- Covers the wheels inside a pool robot's track loop; must come off for service without tools.
- Origin: chassis wall, midway between two axles 348 mm apart, at their height; z outward.
- Wheels reach z 41, the screws at their centres z 43. Between 18 and 54 mm from its axle each wheel is hollow down to z 31. The track's inner face runs 61.4 mm from the axle line beyond z 42.3.
- Wall: about 3.3 mm thick at its slots. Sockets stand out from it at (±70, ±30), bore 10.6 mm, 8 mm deep, with their bottoms at z 0. Slots at x ±101, 16 mm wide, from 3.9 to 8 mm above and below the axle line.
- Round the front axle it carries a coloured ring, 92.7 mm outside, with a 3.3 mm keying hole at 40 mm radius, and a centre disc whose tongues snap behind a 60 mm bore, 6 mm long.
- Outermost face: z 55 at most. Knocks against pool walls.
- 200,000 a year.

The cover has to sit inside a moving track without touching it. An oblong of 59.5 mm radius leaves about 1.9 mm all round, and its face lies at z 49, clear of the wheel screws. The outer edge is bevelled by 11.5 mm.

Knocks go straight into the chassis: four hollow pegs, 11.2 mm at the root, run back to the wall and stand in its sockets. A grid of ribs ties them together.

For removal by hand there are two split clips, four arms in all. Each arm is about 50 mm long, so bending 1.2 mm to pass its slot strains it by only 0.3%. The barbs' backs slope, and I expect a pull of about 75 N to free the cover, to be tested. On a plain face fingers would find no hold for that pull, since the gap to the track is only 1.9 mm. So the face has two finger holes, 30 mm across with rounded edges, at (±47, 0) between the ribs; each takes half the pull, about 38 N. A finger put through them can touch the track, so the manual must say that the robot is switched off first.

At the front axle a bed 93.3 mm across and 4 mm deep takes the ring, with a 3 mm peg to key it. A collar behind gives the disc's tongues their edge. It is moulded in ABS, with two slides for the barbs.

CAD program (CadQuery, mm):

```python
"""Side cover. The outer face is z = 0; the ring is at -x."""

import cadquery as cq

SIDES = (1, -1)  # left, right
ENDS = (-1, 1)  # front, rear
DRAFT = 0.7  # degrees
AXLE_Y = 174
HALF_WIDTH = 210
COVER_R = 59.5
COVER_BEVEL = 11.5
RING_D = 93
RING_BED = 4
RING_PEG = 40  # radius of the peg that keys the trim ring
DISC_BORE, DISC_COLLAR = 60, 6  # the cover's collar for the hub disc, and its length from the ring's bed
CLIP_Y, CLIP_WIDTH, CLIP_SLOT, CLIP_X, PEG_Y, PEG_Z = 101, 16, (3.9, 8), 157.65, 70, 30
SIDE_OUT = 161
FINGER_X, FINGER_D, FINGER_EDGE = 47, 30, 1.2  # the holes by which the cover is pulled off, and the rounding of their edges


def drafted(points, length, width, z0, z1):
    """Rectangular prisms that narrow from z0 toward z1."""
    return cq.Workplane("XY", origin=(0, 0, z0)).pushPoints(points).rect(length, width).extrude(z1 - z0, taper=DRAFT)


def post(points, d, z0, z1, taper=DRAFT):
    """Round bosses or core pins, d across at z0, that narrow toward z1."""
    return cq.Workplane("XY", origin=(0, 0, z0)).pushPoints(points).circle(d / 2).extrude(z1 - z0, taper=taper)


def oblongs(length, levels):
    """A ruled loft of oblongs through levels of (height, radius)."""
    wires = [cq.Workplane("XY", origin=(0, 0, z)).slot2D(length + 2 * r, 2 * r).val() for z, r in levels]
    return cq.Workplane(obj=cq.Solid.makeLoft(wires, True))


def cover_clips():
    """A split clip beside each wheel, whose barbs catch 1.2 deep behind the chassis wall; their backs slope, so that a pull of 75 N frees the cover."""
    catch, edge = CLIP_X - HALF_WIDTH, CLIP_SLOT[1]
    side = [(-3.2, -2), (1.35, -2), (1.22, -14), (-0.15, catch + 0.1), (1.2, catch - 0.7), (1.2, catch - 1), (-0.9, catch - 3.4), (-2.5, catch - 3.4)]
    arms = (
        cq.Workplane("YZ")
        .polyline([(edge + u, v) for u, v in side])
        .close()
        .extrude(CLIP_Y + CLIP_WIDTH, both=True)
        .mirror("XZ", union=True)
    )
    return arms.intersect(drafted([(e * CLIP_Y, 0) for e in ENDS], CLIP_WIDTH, 40, -1, catch - 5))


span, reach = 2 * AXLE_Y, SIDE_OUT - HALF_WIDTH
ring = [(-AXLE_Y, 0)]
pegs = [(e * PEG_Y, s * PEG_Z) for e in ENDS for s in SIDES]

cover = oblongs(span, [(-6.5, COVER_R), (-3, COVER_R - 0.1), (0, COVER_R - COVER_BEVEL)])
hollow = oblongs(span, [(-7, COVER_R - 2.3), (-5.2, COVER_R - 2.4), (-2.8, COVER_R - COVER_BEVEL - 0.5)])
hollow = hollow.cut(post(ring, RING_D + 5, -2, -6.4))

result = (
    cover.cut(hollow)
    .cut(post([(e * FINGER_X, 0) for e in ENDS], FINGER_D, 1, -4))
    .edges("%CIRCLE")
    .filter(lambda edge: edge.radius() < FINGER_D)
    .fillet(FINGER_EDGE)
    .union(post(pegs, 11.2, -2, reach))
    .union(drafted([(0, s * PEG_Z) for s in SIDES], 220, 1.8, -2, -12))
    .union(drafted([(x, 0) for x in (-CLIP_Y, -PEG_Y, -24, 24, PEG_Y, CLIP_Y)], 1.8, 92, -2, -11))
    .union(cover_clips())
    .union(post(ring, DISC_BORE + 3.6, -6, -RING_BED - DISC_COLLAR))
    .cut(post(pegs, 7, reach - 1, -2.8))
    .cut(post(ring, RING_D + 0.3, 1, -RING_BED))
    .cut(post(ring, DISC_BORE, -RING_BED - DISC_COLLAR, 0, -DRAFT))
    .union(post([(RING_PEG - AXLE_Y, 0)], 3, -4.5, -2.6))
)
```
